Eight steel probes, 1.5 mm across, must be washed on the outside with the liquid they dispense themselves, about 1 ml each. Please design the piece they dip into.

It drops into a round-ended trough, 80 x 22 mm and 62 mm deep, which drains at its floor. Datum is the trough's centre at the body's top face. The probes stand at 9 mm pitch along the trough, alternately 1 mm to each side of its centreline, and their tips go down to 54.5 mm below the datum. At least 50 mm of each probe must be wetted, and one probe's liquid mustn't rise round another.

The body's top face reaches 14 mm to the front, 28 mm to the rear and 48.5 mm to each end. A rack handle passes 16.5 mm in front of the centreline. Users lift the piece out by hand to clean it. Expect water, buffers, dilute acids and alcohols. We build 150 a year.

Each probe gets a closed well of its own, so its liquid has to rise round it. A 5 mm bore leaves a ring of 17.9 mm²; over 56.5 mm of probe that is 1.0 ml, about one stroke. The wells start 2 mm above the body's face and are 58 mm deep, which leaves 1.5 mm under the tips.

They sit in a blade 72 x 10 mm that hangs in the trough and ends 2 mm above its floor. With the 1 mm stagger its thinnest wall is about 1.4 mm.

The wells overflow into a shallow basin, and two slots, 66 x 4.2 mm, drop the liquid into the trough on either side of the blade. They pass about 1.1 mm from every well's mouth. Slots of 56 mm would be too short: they would end 28 mm from the middle, while the outermost wells stand at 31.5 mm. What overflows there would have 3.2 mm to go to a slot and no more to the next well's mouth, so it could run in round another probe. A 90 x 28 mm flange rests on the body, and a 3 mm plug with 0.3 mm clearance all round centres it, so it lifts straight out.

Polypropylene withstands these liquids. It is milled from a block in two set-ups, with basin, slots and wells in the same one.

CAD program (build123d, mm):

```python
"""Rinse insert. What a probe dispenses wells up round it, overflows into the basin and falls through two slots into the trough."""

from build123d import *

UP = (0, 0, 1)
DOWN = (0, 0, -1)
RIGHT = (1, 0, 0)
BACK = (0, 1, 0)
CUT = Mode.SUBTRACT
PORT, PORT_WELL = 6.35, 4.5  # 1/4-28 flat-bottom liquid port, and its plain end
PITCH = {3: 0.5, 4: 0.7, 5: 0.8, 6: 1, PORT: 0.907, 12: 1.5}
CORE = {3: 2.5, 4: 3.3, 5: 4.2, 6: 5, PORT: 5.5, 12: 10.5}


def grid(us, vs):
    return [(u, v) for u in us for v in vs]


def row(middle, pitch, count):
    return [middle + pitch * (k - (count - 1) / 2) for k in range(count)]


def on_z(z, points):
    return [(x, y, z) for x, y in points]


PROBES, PROBE_PITCH = 8, 9  # ANSI/SLAS microplate pitch
PROBE_STAGGER = 2  # the probes stand alternately 1 mm to each side of the centreline


def staggered(x, y, stagger):
    return [(u, y + stagger * (0.5 - k % 2)) for k, u in enumerate(row(x, PROBE_PITCH, PROBES))]


TROUGH_L = 80
TROUGH_W = 22
INSERT_H = 6
BASIN_Z = 2
WELL_D, WELL_DEEP, BLADE_L, BLADE_W, INSERT_PLUG = 5, 58, 72, 10, 3  # closed wells, 1.5 mm deeper than the probes reach
OVERFLOW_L, OVERFLOW_W = 66, 4.2  # the slots pass the outermost wells too
OVERFLOWS = grid((0,), row(0, BLADE_W + OVERFLOW_W + 0.2, 2))


def aim(at, way, x_dir=None):
    """The place at a point whose z axis runs along way."""
    return Location(Plane(origin=at, x_dir=x_dir, z_dir=way))


def outline(corners):
    """A face from corners (u, v) or (u, v, radius)."""
    with BuildSketch() as sketch:
        Polygon(*[c[:2] for c in corners], align=None)
        for radius in sorted({c[2] for c in corners if len(c) > 2}):
            wanted = [Vector(c[:2]) for c in corners if c[2:] == (radius,)]
            fillet([v for v in sketch.vertices() if any((Vector(v) - w).length < 1e-4 for w in wanted)], radius)
    return sketch.sketch


def obround(points, length, width, angle=0):
    with BuildSketch() as sketch:
        with Locations(*points):
            SlotOverall(length, width, rotation=angle)
    return sketch.sketch


def prism(section, axis, span, mode=Mode.ADD):
    """Extrudes a section drawn in (y, z), (x, z) or (x, y) along "x", "y" or "z" over a span."""
    plane, way = {"x": (Plane.YZ, RIGHT), "y": (Plane.XZ, BACK), "z": (Plane.XY, UP)}[axis]
    extrude(Pos(Vector(way) * span[0]) * (plane * section), amount=span[1] - span[0], dir=way, mode=mode)


def spun(profile):
    """A solid of revolution about z from corners (r, z)."""
    with BuildPart() as solid:
        revolve(Plane.XZ * outline(profile), Axis.Z)
    return solid.part


def hole(points, way, d, depth, kind="drill", through=True, cbore=None, csk=None):
    """Holes from points along way. kind: drill, ream, tap, port, flat (flat-bottomed) or seat (bored for a bearing); a blind one ends in its drill's point."""
    steps = [(0, 0), (d / 2, 0)]
    if cbore:
        steps = [(0, 0), (cbore[0] / 2, 0), (cbore[0] / 2, cbore[1]), (d / 2, cbore[1])]
    if csk:
        steps = [(0, 0), (csk / 2, 0), (d / 2, (csk - d) / 2)]
    steps.append((d / 2, depth))
    if not through and kind in ("tap", "port", "ream"):
        d, depth = drilled(kind, d, depth)
        steps += [(d / 2, steps[-1][1]), (d / 2, depth)]
    steps.append((0, depth if through or kind in ("flat", "port", "seat") else depth + 0.3 * d))
    tool = spun(steps)
    with Locations(*[aim(p, way) for p in points]):
        add(tool, mode=CUT)


def drilled(kind, d, depth):
    """Size and depth of the drill that goes before a tap or reamer in a blind hole."""
    if kind == "ream":
        return round(d - 0.2, 1), depth + 0.8
    return CORE[d], depth + (PORT_WELL if kind == "port" else 2 * PITCH[d])


basin = BLADE_W + 2 * OVERFLOW_W
with BuildPart() as part:
    prism(obround([(0, 0)], TROUGH_L + 10, TROUGH_W + 6), "z", (0, INSERT_H))
    prism(obround([(0, 0)], TROUGH_L - 0.6, TROUGH_W - 0.6), "z", (-INSERT_PLUG, 0))
    prism(obround([(0, 0)], BLADE_L, BLADE_W), "z", (BASIN_Z - WELL_DEEP - 4, -INSERT_PLUG))
    prism(obround([(0, 0)], TROUGH_L - 2, basin + 0.6), "z", (BASIN_Z, INSERT_H), CUT)
    prism(obround(OVERFLOWS, OVERFLOW_L, OVERFLOW_W), "z", (-INSERT_PLUG, BASIN_Z), CUT)
    hole(on_z(BASIN_Z, staggered(0, 0, PROBE_STAGGER)), DOWN, WELL_D, WELL_DEEP, through=False, csk=WELL_D + 1)

result = part.part
```
